A cryopump needs a cup at 80 K that freezes out water vapour and keeps room-temperature radiation off the 20 K panels inside it. Measured from the pump's inlet face, it hangs from a flat copper heat station 183 mm up, 90 mm across, with six M4 threads on a 74 mm circle and 0.2 mm of indium between; it goes on over a second station 58 mm across, and carries four louver lugs, 14 mm wide, 12.2 to 20.2 mm from the face. The opening must be at least 510 cm², the warm vessel's 286 mm bore must stay 3 mm or more away, up to 20 W may enter at the rim, and we need 300 a year without costly tooling.

The cup must open wide, carry heat to one end and stay off the warm wall. A 272 mm bore opens 581 cm², and with a 1.5 mm wall leaves 5.5 mm to the vessel.

It is spun from soft OFHC copper over a simple mandrel, so wall and floor are one piece with no joint for heat to cross. The 15 mm inside corner lets the sheet follow the mandrel. At 80 K copper conducts about 500 W/m·K, so 20 W drops 20 × 0.175 / (500 × 0.00129) = 5.4 K along the wall, and 20 × ln(136 / 45) / (2π × 500 × 0.0015) = 4.7 K across the floor to the edge of the station. The rim then runs about 10 K warmer than the station, still cold enough to freeze out water. Doubling the thickness would halve that, but add 2.7 kg to every cooldown.

The 60 mm centre hole passes the second station with 1 mm all round and leaves a contact ring out to 90 mm, where six 4.5 mm holes take the screws. The wall ends 6 mm inside the inlet face, so the lugs have full wall behind them. The inside is blackened to absorb radiation that passes the louver.

CAD program (build123d, mm):

```python
"""Shield, drawn upside down: z = 0 is the inside of the floor, and z runs towards the pump's inlet face, at z = 181.3."""

from math import cos, radians, sin
from build123d import *

def polar(r, *angles):
    return [(r * cos(radians(a)), r * sin(radians(a))) for a in angles]


def bolt_circle(d, count, start=0):
    return polar(d / 2, *[start + 360 * k / count for k in range(count)])


CLEAR = {4: 4.5, 5: 5.5, 6: 6.6, 8: 9}
FOIL = 0.2
SHIP_T = 5
BOLT_HEAD = 5.3
SHIP_WASHER = 1.5
FACE_Z = BOLT_HEAD + SHIP_WASHER + SHIP_T
VESSEL_H = 270
BASE_Z = FACE_Z + VESSEL_H
NECK_RISE = 100
HEAD_T = 11
NECK_Z = BASE_Z + NECK_RISE
STAGE_1 = 178
FOOT_Z = NECK_Z + HEAD_T
COLD_1 = FOOT_Z - STAGE_1
STATION_1_T = 20
STATION_2_D = 58
SHIELD_SCREWS = bolt_circle(74, 6, 30)
SHIELD_BORE, SHIELD_T, SHIELD_CORNER = 272, 1.5, 15
SHIELD_Z = COLD_1 - STATION_1_T - FOIL - SHIELD_T
SHIELD_HOLE = STATION_2_D + 2
SHIELD_LINE = [(SHIELD_HOLE / 2, 0), (SHIELD_BORE / 2, 0), (SHIELD_BORE / 2, SHIELD_Z - FACE_Z - 6)]
PANEL_T, PANEL_CORNER = 0.8, 3
CENTRE = [(0, 0)]


def disc(d, z0, z1, at=CENTRE, mode=Mode.ADD):
    with Locations(*[(x, y, (z0 + z1) / 2) for x, y in at]):
        Cylinder(d / 2, abs(z1 - z0), mode=mode)


def bore(d, z0, z1, at=CENTRE):
    disc(d, z0, z1, at, Mode.SUBTRACT)


def spun(line, corner=PANEL_CORNER, thickness=PANEL_T):
    """Sheet laid over a mandrel of (radius, z)."""
    with BuildPart() as part:
        with BuildSketch(Plane.XZ):
            with BuildLine():
                FilletPolyline(*line, radius=corner)
                offset(amount=thickness, side=Side.RIGHT)
            make_face()
        revolve(axis=Axis.Z)
    return part.part


with BuildPart() as shield:
    add(spun(SHIELD_LINE, SHIELD_CORNER, SHIELD_T))
    bore(CLEAR[4], -SHIELD_T, 0, SHIELD_SCREWS)

result = shield.part
```
